Lower half of a pool robot's dry housing. Datum: its axis; z above the floor.
- Hangs in a well, 100 x 128 mm at the bottom, whose support ends at z = 19.7, round a window of 86 x 114 mm for what stands out below the floor. Filter collar round it, top at z = 79, must be held down.
- Lid, 124 x 152 mm, at z = 103: ten 3.3 mm holes at (±57; 0, ±42) and (±24, ±71), and a 4.3 mm keying hole at (57, -26).
- Seal: 3 mm cord on a 101 x 129 mm path.
- Battery 58 x 72 x 22 mm on the floor; its strap's feet at x = ±38, 9.5 mm above the floor's inside.
- Through the floor, with O-rings: M12 button (24, -47), M12 socket (-24, 47), 4 mm electrodes (-24, -47) and (24, 47). A rubber tether is screwed on at (2, 47).
- 30 kPa outside; lithium cells inside.
- 300,000 a year.

Cells call for a flame-retardant plastic, and 30 kPa for a stiff one: PC-ABS V0, moulded as one deep box so that only the lid and the floor's fittings need seals.

The foot is 96 x 124 mm, 2 mm clear of the well on each side, and the sides lean out by 1° to leave the mould. Walls are 3.5 mm. Taken as a clamped plate 89 mm wide, the floor sees about 0.41 x 0.03 x 89² / 3.5² = 8 MPa.

A 4 mm flange carries ten screw bosses outside the seal, so no screw leaks. The groove is 2.3 mm deep and squeezes the cord by 23%. A peg at (57, -26) lets the lid on one way round. Ribs under the flange reach down to z = 79 and hold the filter's collar.

Inside, low ribs locate the battery and two bosses take its strap. Each opening in the floor has a recess 1.15 mm deep for its O-ring. The tether's boss is blind, so its screw never reaches the dry side.

The part in build123d (millimetres):

```python
"""Pod tub."""

import math
from build123d import *

RIB = 1.8
DRAFT = 0.7
LEAST_DRAFT = 0.55
PILOT_D = 2.15
BOSS_D = 6.6
SHORT_SCREW_L = 8
RIM_Z = 68
WELL = (100, 128, 18)
SPIGOT_D, SPIGOT_H = 5.4, 1.2  # for the tether's eye: the screw's washer squeezes the 1.5 mm tether by a fifth
FILTER_T = 3
FILTER_TOP = RIM_Z + FILTER_T
COLLAR_TOP = FILTER_TOP + 8
POD, POD_WALL, POD_Z, LID_Z = (96, 124, 16), 3.5, 20, 103
POD_FLOOR_Z = POD_Z + POD_WALL
FLANGE, FLANGE_T = (124, 152, 30), 4
POD_RIB = 2.2
SEAL_PATH = (101, 129, 18.5)
GROOVE_W = 3.8
GROOVE_DEPTH = 2.3
LID_SCREWS = [*((x, y) for x in (-57, 57) for y in (-42, 0, 42)), *((x, y) for x in (-24, 24) for y in (-71, 71))]
KEY_AT, KEY_D, KEY_H = (57, -26), 4, 6  # a peg that lets the lid on one way round only
PANEL_HOLE_D = 12.2
PORT_FLANGE_T = 1.8
RING_SEAT = 1.15
BUTTON_AT, CHARGE_AT = (24, -47), (-24, 47)
TETHER_L = 26
TETHER_AT, TETHER_Z = (CHARGE_AT[0] + TETHER_L, CHARGE_AT[1]), POD_Z - PORT_FLANGE_T - SPIGOT_H
ELECTRODE_AT = (-24, -47)
ELECTRODE_D = 4
TAG_Z = POD_FLOOR_Z + 3
BATTERY = (58, 72, 22)  # three 18650 cells side by side, with their protection board, in a sleeve
STRAP_X = 38
STRAP_FOOT_Z = 33
HALF_TURNS = [Rot(0, 0, 0), Rot(0, 0, 180)]
ELECTRODES = [turn * Pos(*ELECTRODE_AT) for turn in HALF_TURNS]


def slope(degrees):
    return math.tan(math.radians(degrees))


def outline(corners, grow=0.0):
    """A face from corners (u, v, radius), anticlockwise, grown all round by so much."""
    marks = []
    for before, (u, v, radius), after in zip([corners[-1], *corners], corners, [*corners[1:], corners[0]]):
        a, b = Vector(u - before[0], v - before[1]).normalized(), Vector(after[0] - u, after[1] - v).normalized()
        turn = math.atan2(a.cross(b).Z, a.dot(b))
        out, side = Vector(a.Y + b.Y, -a.X - b.X).normalized(), math.copysign(1, turn)
        tip = Vector(u, v) + out * (grow / math.cos(turn / 2))
        radius = radius and max(radius + side * grow, 0.3)
        lead = radius * abs(math.tan(turn / 2))
        marks.append((tip - a * lead, tip - out * (side * radius * (1 / math.cos(turn / 2) - 1)), tip + b * lead, radius))
    edges = []
    for (start, middle, end, radius), following in zip(marks, [*marks[1:], marks[0]]):
        edges += [Edge.make_three_point_arc(start, middle, end)] if radius else []
        edges.append(Edge.make_line(end, following[0]))
    return Face(Wire(edges))


def oblong(width, length, radius=0, u=0, v=0):
    return [(u + a * width / 2, v + b * length / 2, radius) for a, b in ((-1, -1), (1, -1), (1, 1), (-1, 1))]


def lofted(*sections, plane=Plane.XY):
    """A solid ruled through sections (corners, height over the plane, growth)."""
    return Solid.make_loft([(plane.offset(z) * outline(corners, grow)).outer_wire() for corners, z, grow in sections], ruled=True)


def drafted(corners, root, tip, grow=0.0, draft=DRAFT, plane=Plane.XY):
    """A prism with this outline at its tip, which widens by its draft toward its root."""
    return lofted((corners, root, grow + abs(tip - root) * slope(draft)), (corners, tip, grow), plane=plane)


def post(d, root, tip, draft=DRAFT):
    """A round boss or core pin, d across at its tip."""
    return Solid.make_cone(d / 2 + abs(tip - root) * slope(draft), d / 2, abs(tip - root), Plane((0, 0, root), x_dir=(1, 0, 0), z_dir=(0, 0, tip - root)))


def pilot(mouth, end):
    """The cored hole for a thread-forming screw."""
    return post(PILOT_D, mouth, end, LEAST_DRAFT)


def rod(d, low, high, plane=Plane.XY):
    return Solid.make_cylinder(d / 2, high - low, plane.offset(low))


def turned(profile):
    """A solid of revolution about z, from (r, z)."""
    return Solid.revolve(Face(Wire.make_polygon([(r, 0, z) for r, z in profile])), 360, Axis.Z)


def tub_body(wall=0.0):
    return drafted(oblong(*POD), LID_Z + wall, POD_Z + wall, -wall, 1)


with BuildPart() as tub:
    add(tub_body())
    fillet(tub.faces().sort_by(Axis.Z)[0].edges(), 2)
    add(drafted(oblong(*FLANGE), LID_Z, LID_Z - FLANGE_T, -0.1, 1))
    with Locations(*LID_SCREWS):
        add(post(BOSS_D, LID_Z - 1, LID_Z - 11))
        add(pilot(LID_Z + 1, LID_Z - 12), mode=Mode.SUBTRACT)
    # ribs that keep the filter from lifting with the flow
    for side in (-1, 1):
        add([drafted(rib, LID_Z - 1, COLLAR_TOP) for rib in (oblong(WELL[0] + 6, POD_RIB, 0, 0, side * 21), oblong(POD_RIB, WELL[1] + 6, 0, side * 12, 0))])
    add(tub_body(POD_WALL), mode=Mode.SUBTRACT)
    with BuildSketch(Plane.XY.offset(LID_Z)):
        add(outline(oblong(*SEAL_PATH), GROOVE_W / 2))
        add(outline(oblong(*SEAL_PATH), -GROOVE_W / 2), mode=Mode.SUBTRACT)
    extrude(amount=-GROOVE_DEPTH, mode=Mode.SUBTRACT)
    # the battery's cradle, and its strap's bosses
    with GridLocations(BATTERY[0] + 0.8 + RIB, 1, 2, 1):
        add(drafted(oblong(RIB, 64), POD_FLOOR_Z - 1, POD_FLOOR_Z + 8))
    with GridLocations(1, BATTERY[1] + 0.8 + RIB, 1, 2):
        add(drafted(oblong(24, RIB), POD_FLOOR_Z - 1, POD_FLOOR_Z + 8))
    with GridLocations(2 * STRAP_X, 1, 2, 1):
        add(post(BOSS_D, POD_FLOOR_Z - 1, STRAP_FOOT_Z))
        add(pilot(STRAP_FOOT_Z + 1, POD_FLOOR_Z + 0.5), mode=Mode.SUBTRACT)
    with Locations(KEY_AT):
        add(turned([(0, LID_Z - 1), (KEY_D / 2, LID_Z - 1), (KEY_D / 2 - 0.06, LID_Z + KEY_H - 2), (KEY_D / 2 - 0.8, LID_Z + KEY_H), (0, LID_Z + KEY_H)]))
    # a blind boss, whose spigot passes through the eye of the socket cap's tether
    with Locations(TETHER_AT):
        add([post(BOSS_D, POD_FLOOR_Z - 1, TETHER_Z + SHORT_SCREW_L + 2.2), post(BOSS_D + 1.4, POD_Z + 1, TETHER_Z + SPIGOT_H), post(SPIGOT_D, POD_Z, TETHER_Z)])
        add(pilot(TETHER_Z - 1, TETHER_Z + SHORT_SCREW_L), mode=Mode.SUBTRACT)
    add(post(SPIGOT_D - 1, POD_Z + 1, TETHER_Z))  # the stub of its sprue
    # each hole in the floor has a seat for an O-ring
    with Locations(BUTTON_AT, CHARGE_AT):
        add([rod(PANEL_HOLE_D, POD_Z, POD_FLOOR_Z), rod(15.7, POD_Z, POD_Z + RING_SEAT)], mode=Mode.SUBTRACT)
    with Locations(*ELECTRODES):
        add(post(8.4, POD_FLOOR_Z - 1, TAG_Z))
        add([post(ELECTRODE_D - 0.05, POD_Z + RING_SEAT, TAG_Z, 0.3), rod(ELECTRODE_D + 3.7, POD_Z, POD_Z + RING_SEAT)], mode=Mode.SUBTRACT)

result = tub.part
```
